An electric vehicle's 70 kg battery slides in from one side on two rails. This is the rear one. Distances out count from the vehicle's midline toward the loading side.
- The pack is 760 mm long in the sliding direction and 440 mm wide, and needs 3 mm of play at each side.
- The rail rests on two frame tubes 40 mm wide, centred 275 mm either side of the midline.
- A sill, level with those tubes, begins 460 mm out. The pack comes in over it, and the rail must end before it.
- An M8 bolt fixes the pack's foot 398 mm out and 202 mm behind the pack's centreline.
- While the pack slides out, a 12 mm catch bolt runs in a groove of its rear face, 400 mm out and 21 mm above its underside.
- The rail carries half the pack, all of it near the loading end during a change.
- Wet, dirty surroundings; 200 a year.

The pack needs a floor to slide on and a wall to guide it, so the rail is a folded 40 x 40 x 3 mm angle, 840 mm long, in S235 that welds to the frame tubes.

With half the pack, 343 N, on its end, 125 mm beyond the tube, it sees 43 N m. An angle loaded along one leg also bends sideways, and nothing holds this end, so that is about 45 MPa, where S235 yields at 235.

At the loading end the floor bends down and the wall bends out, each by 9 mm over 24 mm, so a pack arriving low or askew is led in. The corner between the two flaps is left open so that each can bend. The flaps end 448 mm out, 12 mm short of the sill.

A 10.5 mm hole in the floor centres an M8 weld nut for the pack's foot. A 13 mm hole in the wall passes the catch bolt with 1 mm to spare. Both are cut with the outline.

CAD program (FreeCAD, mm):

```python
"""Rear battery rail. x counts out from the vehicle's midline, y rearward from the wall's outer face, 226 behind the pack's centreline, and z up from the floor's underside, 3 below the pack."""

import math
import FreeCAD as App
import Part
from FreeCAD import Vector

BATTERY = (760, 440, 240)
BATTERY_RAIL = (40, 3, 840)
BATTERY_BOLT = (398, 202)
BATTERY_PLAY = 3
LEAD_IN = (24, 9)
CATCH_X = 400
CATCH_Z = 21
CATCH_D = 12
WELD_NUT_HOLE = 10.5
X, Y, Z = Vector(1, 0, 0), Vector(0, 1, 0), Vector(0, 0, 1)
BATTERY_RAIL_Y = BATTERY[1] / 2 + BATTERY_PLAY + BATTERY_RAIL[1]


def pad(sketch, z0, z1, place=App.Placement()):
    solid = sketch.translated(Z * z0).extrude(Z * (z1 - z0))
    return solid.transformed(place.toMatrix())


def inside_of(points, t):
    """The points of a line that runs t to the left of this one."""
    corners = [Vector(x, y, 0) for x, y in points]
    inward = [Z.cross((b - a).normalize()) for a, b in zip(corners, corners[1:])]
    return [p + (m + n) * (t / (1 + m.dot(n))) for p, m, n in zip(corners, [inward[0], *inward], [*inward, inward[-1]])]


def bend(a, b, c, r):
    """The edges from a to c by way of b, with the corner at b rounded."""
    u, v = (a - b).normalize(), (c - b).normalize()
    half = u.getAngle(v) / 2
    start, end = b + u * (r / math.tan(half)), b + v * (r / math.tan(half))
    middle = b + (u + v).normalize() * (r / math.sin(half) - r)
    return [
        Part.LineSegment(a, start).toShape(),
        Part.Arc(start, middle, end).toShape(),
        Part.LineSegment(end, c).toShape(),
    ]


def folded(points, t, r):
    """The section of sheet with one bend. The points run anticlockwise along its outside; r is the inner radius."""
    corners, inner = inside_of(points, 0), inside_of(points, t)
    edges = bend(*corners, r + t)
    edges.append(Part.LineSegment(corners[-1], inner[-1]).toShape())
    edges += bend(*reversed(inner), r)
    edges.append(Part.LineSegment(inner[0], corners[0]).toShape())
    return Part.Face(Part.Wire(edges))


# sketches in y, z and in x, z
SIDE_VIEW = App.Placement(Vector(0, 0, 0), App.Rotation(Vector(1, 1, 1), 120))
FRONT_VIEW = App.Placement(Vector(0, 0, 0), App.Rotation(X, 90))


def make_front_battery_rail():
    """An angle whose floor is bent down, and whose wall is bent out, to lead the pack in over the sill."""
    leg, t, length = BATTERY_RAIL
    mouth = folded([(length / 2 + 4 + LEAD_IN[0], t - LEAD_IN[1]), (length / 2 + 4, t), (length / 2 - 5, t)], t, t)
    rail = pad(folded([(0, leg), (0, 0), (leg, 0)], t, t), -length / 2, length / 2, SIDE_VIEW)
    rail = rail.fuse(pad(mouth, -leg, -3 * t, FRONT_VIEW)).removeSplitter()
    rail = rail.fuse(pad(mouth, 3 * t, leg)).removeSplitter()
    return rail.cut(Part.makeCylinder(WELD_NUT_HOLE / 2, t, Vector(BATTERY_BOLT[0], BATTERY_RAIL_Y - BATTERY_BOLT[1], 0)))


t = BATTERY_RAIL[1]
rail = make_front_battery_rail().mirror(Vector(0, 0, 0), Y)
rail = rail.cut(Part.makeCylinder((CATCH_D + 1) / 2, t, Vector(CATCH_X, -t, t + CATCH_Z), Y))

result = rail
Part.show(result)
```
